A ducted quadcopter of under 250 g needs one flat frame member that carries everything else; we make 1,500 a year and can't cut fibre composites. From the centre of its underside, x aft, there hang below it four motors at (±33, ±33), each held by M2 x 5 screws that need 2.5 mm of thread, on a 9 mm circle with holes on the x and y directions, and each with a shaft end 1.3 mm proud and a 4 mm clip 0.65 mm proud; M2 standoffs at (±25, 0), (0, ±25) and (46.8, 0); and a circuit board on M2 screws 18.03 mm out on both axes. On top, a 30 mm wide pack is pressed down with 50 N and held by a 10 x 1.5 mm strap, two antenna cables pass down at x = 30.4, y = ±2.2, two 2.4 mm battery wires rise near (22, -13), and each motor pushes up with 2 N.

Stiffness for little mass decides this piece. With composites ruled out, I mill it from 7075-T6 sheet and anodise it. The M2 x 5 screws fix the thickness: 2.5 mm leaves the 2.5 mm of thread.

Each motor sits at the end of a diagonal arm 5.9 mm wide, with a side spar that closes a triangle. Pockets 2 mm deep, all from below so that one set-up cuts them, leave a 0.5 mm skin and rims of about 0.9 mm. At 2 N thrust the arm sees about 20 MPa, which is little for this alloy. Screws keep solid lands.

A relief 4.8 mm across and 1.2 mm deep clears each clip, and a 3.2 mm hole the shaft. The strap passes two slots of 12.4 x 2 mm at x = ±14.8, at the pack's edges. The antenna cables share a slot of 8 x 3.6 mm, and the battery wires use the open window between arm and spar.

The part in CadQuery (millimetres):

```python
"""Main plate."""

import math
import cadquery as cq

ROTOR_XY = 33  # 93 mm motor diagonal
ROTORS = {"front left": (-1, -1), "front right": (-1, 1), "rear right": (1, 1), "rear left": (1, -1)}
POST_R, TAIL_X = 25, 46.8  # four standoffs round the board, and one under the tail
M2_CLEAR = 2.2
POSTS = [(-POST_R, 0), (0, POST_R), (POST_R, 0), (0, -POST_R)]
TAIL = (TAIL_X, 0)
PLATE_T = 2.5
MOTOR_PCD = 9  # four M2 on a 9 mm circle: the mount of 11xx to 14xx motors
SHAFT_HOLE_D, CLIP_RELIEF_D, CLIP_RELIEF_H = 3.2, 4.8, 1.2  # relief for the shaft's clip
CENTRE_HOLE_D, SPARE_HOLE_D, SPARE_HOLE_RS = 12, 1.8, (10, 12.75)
STRAP_SLOT_X, STRAP_SLOT_W, STRAP_SLOT_L = 14.8, 2, 12.4
COAX_SLOT_X, COAX_SLOT_L, COAX_SLOT_W = 30.4, 8, 3.6  # way for the video antennas' cables
MOTOR_PAD = [(35.6, -28.2, 3), (41, -33, 2.3), (36.7, -36.7, 5), (33, -41, 2.3), (29.3, -36.7, 5), (25.6, -33.2, 2.3), (25.4, -29.6, 4), (8.6, -12.8, 6.5)]  # x, y, corner radius
PLATE_NOSE, PLATE_SIDE, PLATE_TAIL = [(-28.2, -5, 4)], [(0, -31, 2.5)], [(31.2, -7.2, 4), (49.3, -2.1, 2)]
FRONT_WINDOW = [(-29.6, -25.4, 0.9), (-13.6, -9.4, 1.5), (-18, -6.2, 2.5), (-22.4, -5.6, 2)]
REAR_WINDOW = [(31.8, -27.6, 0.9), (15.6, -11.4, 1.5), (19.5, -7.2, 3), (26.6, -7.2, 3)]
POCKET_H, POCKET_R, ARM_POCKET_W, ARM_POCKETS = 2, 0.9, 4.2, [(25.2, 31), (32.2, 38.6)]  # from, to along the arm
HUB_POCKET = [(0.4, -6.9, POCKET_R), (0.4, -15.6, POCKET_R), (12.6, -15.6, 6), (15.5, -18.5, POCKET_R), (18.5, -15.5, POCKET_R), (12.9, -9.9, 2), (12.9, -0.4, POCKET_R), (6.9, -0.4, POCKET_R), (6.9, -6.9, 5.5)]
SIDE_POCKETS = [[(-25.9, -12.5, POCKET_R), (-29.7, -12.5, POCKET_R), (-33.9, -25.9, POCKET_R), (-30.8, -25.9, POCKET_R)], [(29, -13, POCKET_R), (31.5, -13, POCKET_R), (34.1, -25.6, POCKET_R), (32.1, -25.6, POCKET_R)],
                [(-16.8, -2.5, POCKET_R), (-22.6, -2.5, POCKET_R), (-22.6, -4.8, POCKET_R), (-16.8, -4.8, POCKET_R)], [(16.8, -2.5, POCKET_R), (27.4, -2.5, POCKET_R), (27.4, -6.2, POCKET_R), (16.8, -6.2, POCKET_R)]]
TAIL_POCKET = [(33.4, -5.6, POCKET_R), (44.2, -2.6, POCKET_R)]
BOARD_PITCH = 25.5
BOARD_SCREW_R = BOARD_PITCH / math.sqrt(2)
BOARD_SCREWS = [(-BOARD_SCREW_R, 0), (0, BOARD_SCREW_R), (BOARD_SCREW_R, 0), (0, -BOARD_SCREW_R)]
ROTOR_CENTRES = [(sx * ROTOR_XY, sy * ROTOR_XY) for sx, sy in ROTORS.values()]


def rounded(corners):
    """A closed outline through corners (x, y, radius)."""
    outline = cq.Workplane("XY")
    points = [cq.Vector(x, y, 0) for x, y, _ in corners]
    for i, (x, y, r) in enumerate(corners):
        corner = points[i]
        back = (points[i - 1] - corner).normalized()
        ahead = (points[(i + 1) % len(points)] - corner).normalized()
        half = back.getAngle(ahead) / 2
        start = corner + back * (r / math.tan(half))
        middle = corner + (back + ahead).normalized() * (r / math.sin(half) - r)
        end = corner + ahead * (r / math.tan(half))
        outline = outline.lineTo(start.x, start.y) if i else outline.moveTo(start.x, start.y)
        outline = outline.threePointArc((middle.x, middle.y), (end.x, end.y))
    return outline.close()


def both_sides(corners):
    """The left half of an outline, and its mirror image back to the start."""
    return corners + [(x, -y, r) for x, y, r in reversed(corners)]


MOTOR_SCREWS = [(x + dx * MOTOR_PCD / 2, y + dy * MOTOR_PCD / 2) for x, y in ROTOR_CENTRES for dx, dy in ((1, 0), (0, 1), (-1, 0), (0, -1))]
PLATE_SCREWS = [*MOTOR_SCREWS, *POSTS, TAIL, *BOARD_SCREWS]
SPARE_HOLES = [(sx * r / math.sqrt(2), sy * r / math.sqrt(2)) for sx, sy in ROTORS.values() for r in SPARE_HOLE_RS]


def plate_outline():
    front = [(-x, y, r) for x, y, r in MOTOR_PAD]
    return rounded(both_sides(PLATE_NOSE + front + PLATE_SIDE + MOTOR_PAD[::-1] + PLATE_TAIL))


def cut_windows(plate):
    for corners in (FRONT_WINDOW, REAR_WINDOW):
        for side in (1, -1):
            plate = plate.cut(rounded([(x, side * y, r) for x, y, r in corners]).extrude(PLATE_T))
    plate = plate.cut(cq.Workplane("XY").circle(CENTRE_HOLE_D / 2).extrude(PLATE_T))
    plate = plate.cut(
        cq.Workplane("XY")
        .pushPoints([(-STRAP_SLOT_X, 0), (STRAP_SLOT_X, 0)])
        .slot2D(STRAP_SLOT_L, STRAP_SLOT_W, 90)
        .extrude(PLATE_T)
    )
    return plate.cut(
        cq.Workplane("XY")
        .pushPoints([(COAX_SLOT_X, 0)])
        .slot2D(COAX_SLOT_L, COAX_SLOT_W, 90)
        .extrude(PLATE_T)
    )


def cut_pockets(plate):
    for corners in (HUB_POCKET, [(-x, y, r) for x, y, r in HUB_POCKET], *SIDE_POCKETS):
        for side in (1, -1):
            plate = plate.cut(rounded([(x, side * y, r) for x, y, r in corners]).extrude(POCKET_H))
    plate = plate.cut(rounded(both_sides(TAIL_POCKET)).extrude(POCKET_H))
    for start, end in ARM_POCKETS:
        plate = plate.cut(
            cq.Workplane("XY")
            .polarArray((start + end) / 2, 45, 360, 4)
            .rect(end - start, ARM_POCKET_W)
            .extrude(POCKET_H)
            .edges("|Z")
            .fillet(POCKET_R)
        )
    return plate


def make_main_plate():
    plate = plate_outline().extrude(PLATE_T)
    plate = cut_pockets(cut_windows(plate))
    for places, d, depth in (
        (PLATE_SCREWS, M2_CLEAR, PLATE_T),
        (SPARE_HOLES, SPARE_HOLE_D, PLATE_T),
        (ROTOR_CENTRES, SHAFT_HOLE_D, PLATE_T),
        (ROTOR_CENTRES, CLIP_RELIEF_D, CLIP_RELIEF_H),
    ):
        plate = plate.cut(cq.Workplane("XY").pushPoints(places).circle(d / 2).extrude(depth))
    return plate


result = make_main_plate()
```
